Job: close the lower end of a model figure's hollow thigh, and give the rubber knee below it a flat seat.

Everything is centred on the knee's vertical axis. The thigh's four walls end level, on an outline 28.5 mm wide and 28.2 mm deep. The side walls splay by 18° and 11°, the whole thigh leans by 6°, and the walls are cut square, so their ends don't lie quite flat. Under the plate sits the knee's steel disc, 19.4 mm across, with an M6 thread in its centre. An M6 screw comes down from inside the thigh, through 9 mm of glued plywood above this plate, and clamps the whole stack. The screw is 20 mm long under its head, with 3.2 mm of washers, and should enter the disc's 6 mm deep thread by at least 4 mm.

A landing pushes up with 165 N. The thigh is turned to its right direction before the screw is tightened. Please plan for 100 a year.

The screw sets the thickness. Of its 20 mm, washers take 3.2 and the plywood above 9; a 3 mm plate leaves 4.8 mm in the thread, which is enough and doesn't reach the bottom.

At 165 N the steel disc presses on about 260 mm² of plate, so the wood sees only 0.6 MPa. Plain 3 mm plywood does, cut by laser with its hole in one pass.

The plate lies under the walls rather than between them, so a landing presses it against their ends and doesn't shear its glue. At 30 × 29 mm it stands out 0.75 mm at the sides and 0.4 mm front and back. All the wall ends therefore rest on it despite their slant, and thickened epoxy fills the wedges. The corners are rounded to 1 mm.

The hole is 6.6 mm, a free fit for M6. The disc can turn under the plate while the thigh is aimed, and friction holds it once the screw is tight.

The model, in CadQuery:

```python
"""Knee plate."""

import cadquery as cq

PLY = 3
RUBBER = 2
M6_HOLE = 6.6
HIP_DROP = 16
THIGH_D = 2 * (HIP_DROP - RUBBER)  # the thigh's depth, square to its length: the hip axis lies HIP_DROP under the torso, and the thigh swings up flat against a rubber pad there
KNEE_PLATE = (30, THIGH_D + 1)


def end_plate(width, depth, shift=0, thick=PLY):
    return (
        cq.Workplane("XY")
        .center(0, shift)
        .rect(width, depth)
        .extrude(thick)
        .edges("|Z")
        .fillet(1)
        .cut(cq.Workplane("XY").circle(M6_HOLE / 2).extrude(thick))
    )


result = end_plate(*KNEE_PLATE)
```
